A torch clamp has to turn all round on the end of an arm and be locked there by a slit aluminium ring that closes on this part. The ring is bored 22 mm over a length of 36.8 mm; behind that it opens into a recess 26.5 mm wide and 3.2 mm deep. The clamp's cast aluminium jaw faces the ring's front, with a reamed 12 mm hole 19 mm deep, and never needs to come off. The torch weighs 30 N and hangs 53 mm in front of the jaw's face, with up to 1.5 N m of twist. Weld spatter and damp air reach it, and nothing may stick out more than 0.5 mm behind the ring. 300 a year are needed.

The pin is axle and clamping surface in one, so it gets a large, smooth journal: 21.96 mm in the 22 mm bore. The 0.04 mm play lets it turn freely, and the ring has little to close before it grips.

It is turned from 303 stainless, which needs no plating that a clamp would wear through, and which cuts well.

A plain 12.02 mm shank, 18 mm long, is pressed into the jaw's 12 mm hole for good. Bending there is 30 N x 53 mm / 170 mm³ = 9 MPa. The press fit should hold well over the 1.5 N m of twist, which a sample can confirm.

A 26 mm head, 3 mm thick, keeps the clamp from pulling out. It lies in the recess, level with the ring's back to within 0.2 mm. Between head and shoulder the journal measures 37.1 mm, 0.3 mm more than the ring, so the clamp never binds endways.

CAD program (build123d, mm):

```python
"""Tilt pin."""

import math
from build123d import *

PRESS = 0.02  # the shank is so much over the jaw's hole
RING_BACK = 12
RING_FRONT = -28
TILT_BORE, TILT_HEAD_D, TILT_HEAD_T, TILT_SHANK_D, TILT_SHANK_L = 22, 26, 3, 12, 18
TILT_PLAY, TILT_FLOAT = 0.04, 0.15  # across, and at each end
JAW_SEAT_Y = RING_FRONT - TILT_FLOAT


def rounded(corners):
    """A closed outline through corners (u, v) or (u, v, radius), as (start, end, centre or None, turn) for each line and arc."""
    bends = []
    for before, here, after in zip(corners[-1:] + corners[:-1], corners, corners[1:] + corners[:1]):
        at, radius = Vector(*here[:2]), here[2] if len(here) > 2 else 0
        back, on = (Vector(*before[:2]) - at).normalized(), (Vector(*after[:2]) - at).normalized()
        half = math.radians(back.get_angle(on)) / 2
        leg = radius / math.tan(half)
        centre = at + (back + on).normalized() * (radius / math.sin(half)) if radius else None
        bends.append((at + back * leg, at + on * leg, centre, 1 if on.cross(back).Z > 0 else -1))
    path = []
    for bend, following in zip(bends, bends[1:] + bends[:1]):
        if bend[2] is not None:
            path.append(bend)
        if (following[0] - bend[1]).length > 1e-6:
            path.append((bend[1], following[0], None, 0))
    return path


def outline(corners, plane=Plane.XY):
    with BuildSketch(plane) as sketch:
        with BuildLine():
            for start, end, centre, _ in rounded(corners):
                if centre is None:
                    Line(start, end)
                else:
                    ThreePointArc(start, centre + ((start + end) / 2 - centre).normalized() * (start - centre).length, end)
        make_face()
    return sketch.sketch


def turned(profile, plane=Plane.XZ, axis=Axis.Z):
    """Revolves corners (r, along)."""
    revolve(outline(profile, plane), axis)


TILT_SINK_Y = RING_BACK - TILT_HEAD_T - 0.2


def tilt_pin_profile():
    shank, r, head = (TILT_SHANK_D + PRESS) / 2, (TILT_BORE - TILT_PLAY) / 2, TILT_HEAD_D / 2
    end, neck = JAW_SEAT_Y - TILT_SHANK_L, TILT_SINK_Y + TILT_FLOAT
    return [(shank - 0.5, end), (shank, end + 1), (shank, JAW_SEAT_Y), (r - 0.5, JAW_SEAT_Y), (r, JAW_SEAT_Y + 0.5), (r, neck), (head, neck), (head, neck + TILT_HEAD_T)]


profile = tilt_pin_profile()
with BuildPart() as pin:
    turned([(0, profile[0][1]), *profile, (0, profile[-1][1])])

result = pin.part
```
